A flat seal is wanted between a cast electronics housing and its rear cover, to keep dripping water out in air of 0 to 65 °C.

Measure from the centre of the housing's mouth. The housing is 57.2 × 58.5 mm outside with a rim 3.4 mm wide. Four M3 screws stand at (±25.0, ±25.65), each in a post that reaches 4 mm from the screw towards the inside. Round each screw the cover has a foot 4.8 mm across, which lands on the post and fixes the gap between the flat faces at 1.0 mm. The screw holes are not sealed, so water may get into them.

The cover is taken off only for repair, and its four small screws should not have to fight the seal. 20,000 a year.

Because the feet fix the gap, the seal has to be soft enough to close without lifting them. Closed-cell EPDM foam, 1.5 mm thick, goes down to 1.0 mm, a squeeze of a third, under little force. It is cut from sheet on a steel-rule die, which suits a flat outline.

The band is 3.0 mm wide and 56.8 × 58.1 mm outside, 0.2 mm within the housing's edge all round, so it lies on the rim without sticking out. Its edge can be seen in the gap.

At each corner it turns inwards and passes 2.5 mm from the screw, just clear of the foot. Screws and their holes therefore lie outside the seal, and no sealing washers are needed. The price is paid there: the post backs only about 1.5 mm of the band's width, and the rest hangs over the inside. Those four corners are the places to watch in a water test.

The part in CadQuery (millimetres):

```python
"""Cover gasket."""

import math
import cadquery as cq

GASKET_T = 1.5
GASKET_W = 3.0
FLANGE = 57.2
HOUSING_H = 58.5
HOUSING_R = 3.6
COVER_SCREWS = (FLANGE - 2 * HOUSING_R, HOUSING_H - 2 * HOUSING_R)
FOOT_R = 2.3


def corners(pitches):
    return [(sx * pitches[0] / 2, sy * pitches[1] / 2) for sx, sy in ((1, 1), (-1, 1), (-1, -1), (1, -1))]


def room_outline(width, length, screws, post_r, blend):
    """A rectangle that gives way to a round post at each corner screw."""
    posts = (
        cq.Workplane("XY")
        .pushPoints([(x + math.copysign(post_r, x), y + math.copysign(post_r, y)) for x, y in corners(screws)])
        .rect(4 * post_r + 2 * blend, 4 * post_r + 2 * blend)
        .extrude(-GASKET_T)
        .edges("|Z")
        .fillet(post_r + blend)
    )
    # drawn smaller by the blend, then grown back to round the outward corners
    return (
        cq.Workplane("XY")
        .rect(width - 2 * blend, length - 2 * blend)
        .extrude(-GASKET_T)
        .cut(posts)
        .faces(">Z")
        .wires()
        .toPending()
        .offset2D(blend)
    )


def rim_gasket(outside, inside, screws):
    """A band along a rim that passes inside the corner screws."""
    band = room_outline(*outside, screws, FOOT_R + 0.2, 0.5).extrude(GASKET_T, combine=False)
    opening = room_outline(*inside, screws, FOOT_R + 0.2 + GASKET_W, 0.5).extrude(GASKET_T, combine=False)
    return band.cut(opening)


outside = (FLANGE - 0.4, HOUSING_H - 0.4)
result = rim_gasket(outside, [size - 2 * GASKET_W for size in outside], COVER_SCREWS)
```
